The face of a grill's control knob needs a metal cover that also shows, by day and in the dark, which way the knob points.

- It lies in a round recess in the knob's translucent plastic body: 39.2 mm across at the bottom, 39.4 mm at the mouth, 0.8 mm deep.
- It must finish flush with the body.
- Light comes through the plastic from behind.
- With the knob at "off" the mark points straight up.
- No fastener may show. Rain, grease and cleaning agents reach it.
- Needed: 12,000 a year, as each grill has six.

Light is already there behind the face, so the mark can simply be a hole. An equilateral triangle with 6 mm sides, its tip outwards, glows at night and shows by day as plastic against metal. It needs no paint that could wear off. The tip ends 2.5 mm from the rim, three times the sheet's thickness, so the punch leaves a sound edge.

The disc is 0.8 mm sheet, equal to the recess's depth, and 39.0 mm across, which leaves 0.1 mm all round at the bottom. Glue holds it.

304 stainless resists grease and cleaners. At 12,000 a year one stamping tool cuts outline and triangle. The discs are then tumbled to take off the burr and polished to the look of chrome.

CAD program (FreeCAD, mm):

```python
"""Knob disc."""

import math

import FreeCAD as App
import Part
from FreeCAD import Vector

THIN = 0.8
DISC_R = 19.5

# the pointer, which lights up
corners = [
    Vector(
        3.5 * math.cos(math.radians(a)),
        DISC_R - 6 + 3.5 * math.sin(math.radians(a)),
        0,
    )
    for a in (90, 210, 330)
]
pointer = Part.Face(Part.makePolygon(corners + corners[:1])).extrude(Vector(0, 0, THIN))

result = Part.makeCylinder(DISC_R, THIN).cut(pointer)
Part.show(result)
```
